- 120 a year, for an indoor transport robot.
- The arm carries a caster at one end. Its other end presses on a link above a drive wheel's axle, so that caster and wheel share the load. It swings ±2.3°.
- Datum: floor under the drive axle; x toward this arm's caster, z up.
- Pivot hub, welded in: 36 mm outside, x 240, z 80.
- Caster pad, welded on: z 123 to 131, swivel at x 430. The caster sweeps a 98 mm radius up to z 100, and its contact trails 40 mm.
- Link joint: M12 screw at x 0, z 198.
- Vertical M10 jack screw at x 36; its buffer's washer rests at z 216.
- In the same plane, a drive unit's carrier fills x ±64 up to z 130, and x ±18 up to z 166.
- Ceiling: z 127 from x 150 to 330, z 160 beyond.
- Worst loads: caster 2.1 kN up, link 1.8 kN up or down, jack about 3.7 kN with the robot laden.

The link joint lies 118 mm above the pivot, with the drive unit's carrier in between. The arm therefore has to climb over it. A flat plate does that with one cut outline, where a bar would need bends or welds: 20 mm S355, laser cut.

From the pivot, where it is 75 mm deep, a sloping limb 34 to 46 mm wide rises to a level nose, 36 mm deep. The nose's underside at z 180 leaves 14 mm over the carrier's ear.

The jack screw runs down through the nose's full depth, so its thread is 36 mm long. The 10 mm hole leaves 5 mm of plate on each side. The link's 1.8 kN at 36 mm gives 65 Nm there, about 30 MPa.

The critical place is the neck beside the caster, squeezed between wheel sweep and ceiling to about 28 mm: 2100 × 135 / 2700 = 105 MPa.

The model, in build123d:

```python
"""Idler arm."""

import math
from build123d import *

plate_t = 8
tab_play = 0.2
caster_h = 123
wheel_d = 160
axle_z = wheel_d / 2
pivot_x = 240
arm_t = 20
arm_h = 56
arm_swell = (60, 76)
arm_heel, arm_throat, arm_chin = 319, (334, 92), (372, 106)  # the lower edge passes round the swivelling caster
arm_nape, arm_crown, arm_tip = (337, 119), 150, (478, 138)  # the upper edge passes under the bay's floor
idler_knee, idler_neck, eye_r = (116, 140), (52, 72), 18  # where the idler arm's two edges start to rise, and end
hub_d = 36
link_z = 148
link_l = 50
link_bearing = (12, 22, 10, 7, 18)
nose_top = link_z + link_l + eye_r
jack_x = 36
CUT = Mode.SUBTRACT
STANDING = (Align.CENTER, Align.CENTER, Align.MIN)


def plan(z):
    """Sketch plane (x, y) at height z; it extrudes upward."""
    return Plane.XY.offset(z)


def along(y):
    """Sketch plane (x, z) at y; it extrudes toward -Y."""
    return Plane.XZ.offset(-y)


def both(values):
    return [s * v for v in values for s in (-1, 1)]


def outline(points, r=0):
    """A sketch through the corners (u, v) or (u, v, radius)."""
    corners = []
    for before, here, after in zip(points[-1:] + points[:-1], points, points[1:] + points[:1]):
        p, radius = Vector(*here[:2]), here[2] if len(here) > 2 else r
        a, b = (Vector(*before[:2]) - p).normalized(), (Vector(*after[:2]) - p).normalized()
        half = math.acos(max(-1, min(1, a.dot(b)))) / 2
        reach = radius / math.tan(half)
        corners.append((p + a * reach, p + (a + b).normalized() * (radius / math.sin(half) - radius) if radius else None, p + b * reach))
    with BuildSketch() as shape:
        with BuildLine():
            for (start, middle, end), following in zip(corners, corners[1:] + corners[:1]):
                if middle is not None:
                    ThreePointArc(start, middle, end)
                if (following[0] - end).length > 1e-6:
                    Line(end, following[0])
        make_face()
    return shape.sketch


def pad(sketch, plane, depth, mode=Mode.ADD):
    extrude(plane * sketch, amount=depth, dir=plane.z_dir, mode=mode)


def rounds(d, spots, plane, depth, mode=Mode.ADD):
    """Round bosses from the plane; a negative depth goes behind it."""
    with Locations(*[plane.offset(min(depth, 0)) * Pos(*spot) for spot in spots]):
        Cylinder(d / 2, abs(depth), align=STANDING, mode=mode)


def holes(d, spots, plane, depth):
    rounds(d, spots, plane, depth, CUT)


pivots = [(x, axle_z) for x in both([pivot_x])]
arm_face, arm_low, arm_high = along(arm_t / 2), axle_z - arm_h / 2, axle_z + arm_h / 2
caster_end = [(pivot_x - arm_swell[0], arm_low, 60), (pivot_x, axle_z - arm_swell[1] / 2, 60), (arm_heel, arm_low, 12), (*arm_throat, 20), (*arm_chin, 10),
              (arm_chin[0], caster_h + plate_t), (arm_tip[0], caster_h + plate_t), (*arm_tip, 3), (arm_nape[0], arm_crown, 10), (*arm_nape, 14),
              (pivot_x, axle_z + arm_swell[1] / 2, 60), (pivot_x - arm_swell[0], arm_high, 60)]
hub_hole = hub_d + 2 * tab_play

chin = nose_top - 2 * eye_r
with BuildPart() as part:
    pad(outline([(-eye_r, nose_top, eye_r), (-eye_r, chin, eye_r), (idler_neck[0], chin, 12), (idler_knee[0], arm_low, 30), *caster_end,
                 (idler_knee[1], arm_high, 20), (idler_neck[1], nose_top, 12)]), arm_face, arm_t)
    holes(hub_hole, pivots[1:], arm_face, arm_t)
    holes(link_bearing[0], [(0, link_z + link_l)], arm_face, arm_t)
    holes(10, [(jack_x, 0)], plan(chin), 2 * eye_r)

result = part.part
```
